Behind the roll motor in a robot's elbow is a service opening, closed by this part against paint spray, solvent and 0.2 bar from inside. The housing's flat face has room for a lid 90 mm square with 27 mm corners. From that square's centre four M4 threads lie at (±32.5, ±32.5), round an opening 72 mm square with 27 mm corners, with a soft gasket on the face. The gasket insulates the lid, so one screw has to earth it, through a serrated washer 7 mm across and 0.5 mm thick under its head. Cables loop close behind the middle of the opening, so any depth given to them there helps; outside, the part is wiped by hand and should have no sharp edge, and the shop needs 400 of them a year.

A small, nearly flat lid doesn't justify a casting pattern, so I mill it from 6061-T6 plate in two set-ups and paint it.

It fills its place on the housing's face, 90 × 90 mm with 27 mm corners, and is 6 mm thick. The outer edge is rounded to 3 mm for wiping. Left square, the lower outer edge and the counterbores' mouths would be sharp to the hand that wipes them, and the pocket's mouth to the cables. These edges and the holes' lower mouths are therefore chamfered by 0.3 mm, or about 0.2 where the counterbores run into the rounded edge.

Inside, a round pocket 68 mm across and 3 mm deep gives the cables room. The 3 mm left over it carries the pressure easily: 1.24 × 0.02 × 34² / 3² is about 3 MPa.

Four 4.5 mm holes take M4 button heads in 8 mm counterbores, 2 mm deep. They are needed because the screws sit near the corners, where the rounded edge would otherwise run under the heads. They also leave the heads, 2.2 mm high, almost flush: three stand 0.2 mm proud, and the one on the serrated washer 0.7 mm. That washer bites through the paint and earths the lid. The full 4 mm under each head keeps the rim stiff, so that it presses the gasket evenly.

The part in build123d (millimetres):

```python
"""Elbow cap."""

import math
from typing import NamedTuple
from build123d import *

Z = Vector(0, 0, 1)
BASE = Location()
LEAD_IN = 0.5
PITCH = {3: 0.5, 4: 0.7, 5: 0.8, 6: 1, 8: 1.25, 10: 1, 14: 1, 20: 1.5, 25: 1.5}  # from M10 they are fine
CLEARANCE = {3: 3.4, 4: 4.5, 5: 5.5, 6: 6.6, 8: 9}
HEAD = {3: 5.5, 4: 7, 5: 8.5, 6: 10, 8: 13}


class Holes(NamedTuple):
    """Like holes, cut against `up` from each spot. Over each stands a counterbore, `head` across and `sink` high."""
    spots: list
    up: Vector
    d: float
    depth: float
    kind: str = "drill"  # or "tap" (blind), "tap through", "ream", "seat" (bored, with a lead-in), "pocket"
    head: float = 0
    sink: float = 0

    def shifted(self, by):
        return [p + self.up * by for p in self.spots]

    def reversed(self):
        """The same through holes, seen from their other end."""
        return Holes(self.shifted(-self.depth), -self.up, self.d, self.depth + self.sink, self.kind)


def laid(place, points, z=0):
    return [(place * Pos(u, v, z)).position for u, v in points]


def corners(u, v):
    return [(u, v), (-u, v), (-u, -v), (u, -v)]


def clear(spots, up, size, depth, sink=0):
    """Clearance holes for cap screws that bear on the spots."""
    return Holes(spots, up, CLEARANCE[size], depth, "drill", HEAD[size] + 1 if sink else 0, sink)


def seat(at, up, d, depth, kind="seat"):
    return Holes([Vector(at)], up, d, depth, kind)


CAP_SIZE = (90, 90, 27)
CAP_T = 6
CAP_EDGE = 3
CAP_BREAK = 0.3  # chamfer of the edges that aren't rounded
CAP_BOLTS = corners(32.5, 32.5)
CAP_DISH = 3
CAP_HOLES = clear(laid(BASE, CAP_BOLTS, CAP_T - 2), Z, 4, CAP_T - 2, 2)


def chamfered(points):
    """A profile of (radius, z) corners; a third number chamfers that corner."""
    out = []
    for k, (r, z, *c) in enumerate(points):
        for near in (points[k - 1], points[(k + 1) % len(points)]) if c else ():
            run = math.dist((r, z), near[:2])
            out.append((r + (near[0] - r) * c[0] / run, z + (near[1] - z) * c[0] / run))
        if not c:
            out.append((r, z))
    return out


def turned(profile):
    with BuildPart() as part:
        with BuildSketch(Plane.XZ):
            Polygon(*chamfered(profile), align=None)
        revolve(axis=Axis.Z)
    return part.part


def drilled_depth(holes):
    return holes.depth + (2 * PITCH[holes.d] if holes.kind == "tap" else 0)


def cut_holes(*sets):
    """Takes the holes out of the part being built."""
    for h in sets:
        r, over = h.d / 2, 0.2
        mouth = [(0, h.sink + over), (h.head / 2, h.sink + over), (h.head / 2, 0), (r, 0)] if h.head else [(0, 0), (r, 0)]
        if h.kind == "seat":
            mouth = [(0, 0), (r + LEAD_IN, 0), (r, -LEAD_IN)]
        core = [(r - PITCH[h.d] / 2, -h.depth), (r - PITCH[h.d] / 2, -drilled_depth(h))] if h.kind == "tap" else []
        tool = turned([*mouth, (r, -h.depth), *core, (0, -drilled_depth(h))])
        add([Plane(p, z_dir=h.up).location * tool for p in h.spots], mode=Mode.SUBTRACT)


def rounded(width, height, radius, at=(0, 0)):
    with BuildSketch() as shape:
        with Locations(at):
            RectangleRounded(width, height, radius)
    return shape.sketch


CAP_POCKET = seat((0, 0, 0), -Z, 68, CAP_DISH, "pocket")

with BuildPart() as part:
    extrude(rounded(*CAP_SIZE), amount=CAP_T)
    fillet(part.faces().sort_by(Axis.Z)[-1].edges(), CAP_EDGE)
    cut_holes(CAP_POCKET, CAP_HOLES)
    chamfer(part.faces().sort_by(Axis.Z)[0].edges(), CAP_BREAK)
    # The counterbores run into the rounded edge, so a countersink breaks their mouths
    mouth_r = CAP_HOLES.head / 2 + CAP_BREAK
    add([Solid.make_cone(mouth_r - 1, mouth_r + 1, 2, Plane(p, z_dir=Z)) for p in CAP_HOLES.shifted(CAP_HOLES.sink - 1)], mode=Mode.SUBTRACT)

result = part.part
```
